The left end of a drone's tailplane is open, with a spar and a hinge pin standing out of it. Design the tip that closes it, 150 a year.

Distances run aft from the tailplane's leading edge at the joint; everything lies on the chord plane.
- Section at the joint: symmetrical, chord 110 mm, 9 mm thick. Ahead of the elevator the tailplane ends in a 2 mm wall with two open powder slots; the tip is glued to this wall.
- Spar: 6 mm tube at 28 mm, standing out by 11 mm.
- Elevator's hinge pin: 2 mm rod at 80 mm, standing out by 5 mm. The tip must keep it from wandering.
- The elevator ends 2 mm inboard of the joint and mustn't be touched.
- Air load: about 2 N. Knocks against doors and cases are worse.
- The outline should run out smoothly, with no sharp corner to catch a sleeve.

Knocks set the design, so I make the tip solid. A hollow with 1.5 mm walls, open at the joint to let the powder out, would save some 12 g, but its walls would crack sooner. Solid nylon 12 comes to about 27 g, a price worth paying for a corner that meets every door frame. It is sintered, then filled and painted.

The tip continues the tailplane's section and reaches 44 mm out. The leading edge sweeps back, and the end turns up by 17 mm and thins to 3.4 mm.

Cut off square, the tip would stop in a flat face 67 mm long, which would meet the trailing edge in a square corner 1 mm thick, and that can catch a sleeve. So this corner has a 10 mm radius, seen square to the upturned end. The edges all round the end are rubbed down to a 0.5 mm radius after filling, before the paint. The model leaves them square, because the section's nose has a radius of only 0.1 mm there, too sharp for a modelled round of that size.

Two blind holes locate it. The spar's is 6.3 mm across and 12 mm deep, and the pin's is 2.3 mm across and 6 mm deep. Each leaves about 1 mm beyond the rod's end, so the tip seats on its face and not on the rods. Around the spar only 1.0 to 1.2 mm of wall remains. The bonded tube inside supports it.

The model, in build123d:

```python
"""Left tail tip.

x runs outboard from the aircraft's middle, with the joint at 378; y runs aft, with the tailplane's leading edge at the joint at 825; z runs up from the chord plane."""

import functools
import math
from build123d import *

CUT = Mode.SUBTRACT
BOND = 0.12  # glue line
ROUGH_FIT = 0.3
HINGE_D = 2
TAIL_ROOT, TAIL_TIP, TAIL_EDGE = (0, 795, 150, 6), (378, 825, 110, 4.4), 0.5  # station, leading edge, chord, half thickness
TAIL_TIP_ROWS = [(392, 0, 0, 827, 935, 4.2, 4.2), (405, 1, 16, 831, 935, 3.8, 3.8),
                 (415, 7, 46, 843, 935, 2.8, 2.8), (422, 17, 56, 868, 935, 1.5, 1.5)]
TIP_CORNER = 10  # radius between the end and the trailing edge; the end's other edges are rubbed round to 0.5 before painting
ELEVATOR_Y = 905
TAIL_SPAR = (6, 4)
TAIL_SPAR_Y = 853


def rod(a, b, d, end=None):
    """A cylinder from a to b, or a cone if its end has another diameter."""
    way = Vector(b) - Vector(a)
    base = Plane(a, z_dir=way)
    return Solid.make_cone(d / 2, end / 2, way.length, base) if end else Solid.make_cylinder(d / 2, way.length, base)


def between(first, last, at):
    """The row at a station between two rows that begin with their stations."""
    return [a + (b - a) * (at - first[0]) / (last[0] - first[0]) for a, b in zip(first[1:], last[1:])]


def faired(rows, at):
    """The row at a station, on smooth curves that never overshoot the rows."""
    rates = [[(q - p) / (b[0] - a[0]) for p, q in zip(a[1:], b[1:])] for a, b in zip(rows, rows[1:])]
    slopes = [rates[0], *([2 * p * q / (p + q) if p * q > 0 else 0 for p, q in zip(a, b)] for a, b in zip(rates, rates[1:])), rates[-1]]
    k = sum(row[0] <= at for row in rows[1:-1])
    step = rows[k + 1][0] - rows[k][0]
    t = (at - rows[k][0]) / step
    return [(1 + 2 * t) * (1 - t) ** 2 * a + t * (1 - t) ** 2 * step * p + t * t * (3 - 2 * t) * b + t * t * (t - 1) * step * q
            for a, b, p, q in zip(rows[k][1:], rows[k + 1][1:], slopes[k], slopes[k + 1])]


def foil_point(row, t, side, inset=0.0):
    """A point at t squared of the chord. Equal heights above and below give a symmetric section, as here."""
    front, chord, above, below, edge = row

    def at(t):
        u = t * t
        height = below / (0.233 + 0.53 * u) if side < 0 and below != above else above * (2.42 + 0.5 * u)
        return Vector(front + chord * u, side * (t * (1 - u) * height + edge * u))

    way = (at(t + 1e-4) - at(t - 1e-4)).normalized()
    return at(t) + Vector(way.Y, -way.X) * (side * inset)


def foil_t(row, y):
    return math.sqrt((y - row[0]) / row[1])


def foil_edge(row, side, inset, first, last):
    return Edge.make_spline([foil_point(row, first + (last - first) * k / 16, side, inset) for k in range(17)], parameters=list(range(17)))


def foil_wire(row, inset=0.0, back=None, hinge=None):
    """A closed section, cut square at back; with a hinge, only what lies behind it, with a round nose."""
    first, last = foil_t(row, hinge) if hinge else 0, foil_t(row, back) if back else 1
    top, bottom = (foil_edge(row, side, inset, first, last) for side in (1, -1))
    edges = [top, Edge.make_line(top @ 1, bottom @ 1), bottom]
    if hinge:
        a, b = bottom @ 0, top @ 0
        edges.append(Edge.make_three_point_arc(a, (a + b) / 2 - Vector((b - a).length / 2, 0), b))
    return Wire(edges)


def tail_row(x):
    front, chord, half = between(TAIL_ROOT, TAIL_TIP, x)
    return front, chord, half, half, TAIL_EDGE


def set_back(row, by):
    """A section with its nose further aft: inside a swept surface it keeps the nose's wall thick."""
    return row[0] + by, row[1] - by, *row[2:]


def upturned(root_x, root_row, rows, inset=0.0, short=0.0, part=(0, 1)):
    """A tip that sweeps back and curls up from a root section; part is the share of it, from the root."""
    front, chord, above, below, edge = root_row
    steps = [(k / len(rows), *row) for k, row in enumerate([(root_x, 0, 0, front, front + chord, above, below), *rows])]
    wires = []
    for k in range(15):
        x, z, cant, front, back, above, below = faired(steps, part[0] + (part[1] - part[0]) * k / 14)
        plane = Plane((x, 0, z), x_dir=(0, 1, 0), z_dir=(math.cos(math.radians(cant)), 0, math.sin(math.radians(cant))))
        wires.append(plane * foil_wire(set_back((front, back - front, above, below, edge), 1.5 * inset), inset, back - short))
    return Solid.make_loft(wires)


def elevator_hinge(x):
    return Vector(x, ELEVATOR_Y, 0)


@functools.cache
def make_left_tail_tip():
    root = TAIL_TIP[0] + BOND
    with BuildPart() as tip:
        add(upturned(root, tail_row(root), TAIL_TIP_ROWS))
        x, z, cant, _, back = TAIL_TIP_ROWS[-1][:5]
        lean, reach = math.radians(cant), TIP_CORNER - 0.05  # the arc crosses both faces, where a tangent one would only graze them
        with BuildSketch(Plane((x, back, z), x_dir=(0, 1, 0), z_dir=(-math.sin(lean), 0, math.cos(lean)))):  # the round corner, square to the upturned end
            with Locations((-reach, reach)):
                Rectangle(2 * TIP_CORNER, 2 * TIP_CORNER, align=(Align.MIN, Align.MAX))
                Circle(TIP_CORNER, mode=CUT)
        extrude(amount=5, both=True, mode=CUT)
        add(rod((root - 1, TAIL_SPAR_Y, 0), (root + 12, TAIL_SPAR_Y, 0), TAIL_SPAR[0] + ROUGH_FIT), mode=CUT)
        add(rod(elevator_hinge(root - 1), elevator_hinge(root + 6), HINGE_D + ROUGH_FIT), mode=CUT)
    return tip.part


result = make_left_tail_tip()
```
